The cap closes a round electrical socket on an outdoor instrument whenever no cable is plugged in.

- Datum: the face of the mounting plate, with the socket's axis as origin.
- Socket: a smooth metal collar, 12 mm across, standing 10 mm out.
- The cap must not get lost. An M2.5 screw 16 mm to the side and 12.2 mm above the axis can hold it; the gap under its head is 0.85 mm.
- A drip ledge starts 9.5 mm above the axis. It is 22 mm wide and stands 5 mm out.
- The plate reaches 21 mm to each side. Under the socket it reaches 8.5 mm below the axis, but from 10 mm to the side outward only 3 mm; nothing may hang over its edge.
- Pulled off and pushed on by hand, in rain, dust and sun, from −20 to +50 °C.
- 3,000 a year.

A stretched rubber sleeve seals and holds at once, so there is no thread or clip. EPDM stands sun and frost, and compression moulding makes cap and strap in one piece.

The bore is 11.6 mm on a 12 mm collar, a stretch of about 3%. It is 10.5 mm deep, so the cap reaches the plate before it bottoms. At 16.5 mm across, its wall is about 2.4 mm thick and it passes under the drip ledge.

The strap is 2.6 mm wide and 1 mm thick, and goes round the end of the ledge to an eye under the screw. The head squeezes the eye from 1 to 0.85 mm. A straight strap would have to stretch as the cap comes off. This one has about 23 mm of length for a straight distance of 15 mm, so the cap can rise more than the collar's 10 mm.

The model, in build123d:

```python
"""Connector cap. Pushed on the socket; its strap ends under a screw of the plate."""

from build123d import *

DRAFT = 1
SOCKET_Z = 60.3
PLATE_SCREW = (16, 72.5)


def circles(d, *places):
    with BuildSketch() as s:
        with Locations(*(places or [(0, 0)])):
            Circle(d / 2)
    return s.sketch


def slot(a, b, width):
    with BuildSketch() as s:
        SlotCenterPoint(((a[0] + b[0]) / 2, (a[1] + b[1]) / 2), b, width)
    return s.sketch


def plane_at(axis, at):
    """Sketches lie as (y, z) across X, (x, z) across Y and (x, y) across Z."""
    return {"X": Plane.YZ.offset(at), "Y": Plane.XZ.offset(-at), "Z": Plane.XY.offset(at)}[axis]


def prism(axis, start, end, sketch, taper=0):
    """The sketch, extruded along an axis; it narrows toward the end by the taper."""
    plane, way = plane_at(axis, start), Vector(*[(end - start) * (axis == a) for a in "XYZ"]).normalized()
    with BuildPart() as p:
        extrude(plane * sketch, abs(end - start), dir=way)
        if taper:
            sides = [f for f in p.faces() if abs(f.normal_at().dot(way)) < 0.5]
            draft(sides, Plane(plane.origin, z_dir=way), taper) if len(p.solids()) == 1 else add([prism(axis, start, end, f, taper) for f in sketch.faces()], mode=Mode.REPLACE)
    return p.part


def pad(*extrusion):
    add(prism(*extrusion))


def pocket(*extrusion):
    add(prism(*extrusion), mode=Mode.SUBTRACT)


def round_off(part, axis, end, radius):
    """Rounds the outer edge of the last face along an axis."""
    fillet(part.faces().sort_by(axis)[end].outer_wire().edges(), radius)


eye = (PLATE_SCREW[0], PLATE_SCREW[1] - SOCKET_Z)
with BuildPart() as p:
    pad("Z", 0, 13, circles(16.5), DRAFT)
    round_off(p, Axis.Z, -1, 1)
    pad("Z", 0, 1, slot((6, -1), (17, -1), 2.6) + slot((17, -1), (19, 5), 2.6) + slot((19, 5), eye, 2.6) + circles(6.4, eye))
    pocket("Z", 0, 10.5, circles(11.6))
    pocket("Z", 0, 1, circles(2.7, eye))

result = p.part
```
